A spray boom hangs under each side arm of a drone, on a bracket that grips the arm from below. This part closes the grip from above. There are two to a machine, 400 a year.

Datum: the arm's axis, z up. The arm is a thin-walled 30 mm aluminium tube. The bracket is 16 mm long along the arm and 50 mm wide. It stops 0.25 mm below the axis and has two upright M3 threads, 20 mm to either side. The screws are 14 mm long and need at least 5 mm of thread.

The boom weighs about 0.25 kg, with its centre 184 mm further out than the bracket. Landings reach 3 g. The boom must not creep along or round the arm, and the tube has no hole here. Folded propeller blades pass above, from about 60 mm over the axis.

With no hole in the tube, friction has to hold the boom, so this is the upper half of a split clamp. Its bore is 30 mm, the tube's own size. It stops 0.25 mm above the axis, which leaves 0.5 mm between the halves. The screws therefore squeeze the tube before the halves can meet.

The load is modest: 0.25 kg at 3 g is 7.4 N, and 184 mm out it gives 1.4 N m. Spread over the 16 mm length, that is some 130 N at the clamp's ends.

The crown is 4 mm thick over the tube, and the sides slope down from it to save weight. Flat seats, 6.5 mm across, are sunk into the slopes at z = 8. They let the screw heads bear squarely and leave 5.75 mm of thread in the bracket.

I mill the profile from 6061 lying flat, then drill it standing.

The model, in build123d:

```python
"""Boom cap."""

from build123d import *

CLEAR, COUNTERBORE = {2.5: 2.9, 3: 3.4, 4: 4.5}, 6.5
CLAMP_GAP = 0.25  # each half of a split clamp stops short of the middle
ARM_D = 30
BOLT_Y = 20
BOOM_HANGER_T = 16
BOOM_HANGER_W = 50
BOOM_CAP_H = 19
BOOM_CAP_SEAT = 8
UP = (Align.CENTER, Align.CENTER, Align.MIN)
Z = Vector(0, 0, 1)


def rod(at, along, d, length, mode=Mode.ADD):
    with Locations(Plane(at, z_dir=along)):
        Cylinder(d / 2, length, align=UP, mode=mode)


def drill(at, along, d, depth):
    rod(at, along, d, depth, Mode.SUBTRACT)


w = BOOM_HANGER_W / 2
with BuildPart() as cap:
    with BuildSketch(Plane.YZ):
        Polygon((-w, CLAMP_GAP), (w, CLAMP_GAP), (w, BOOM_CAP_SEAT + 1), (9, BOOM_CAP_H), (-9, BOOM_CAP_H), (-w, BOOM_CAP_SEAT + 1), align=None)
        Circle(ARM_D / 2, mode=Mode.SUBTRACT)
    extrude(amount=BOOM_HANGER_T / 2, both=True)
    for y in (-BOLT_Y, BOLT_Y):
        drill((0, y, 0), Z, CLEAR[3], BOOM_CAP_H)
        drill((0, y, BOOM_CAP_SEAT), Z, COUNTERBORE, BOOM_CAP_H)

result = cap.part
```
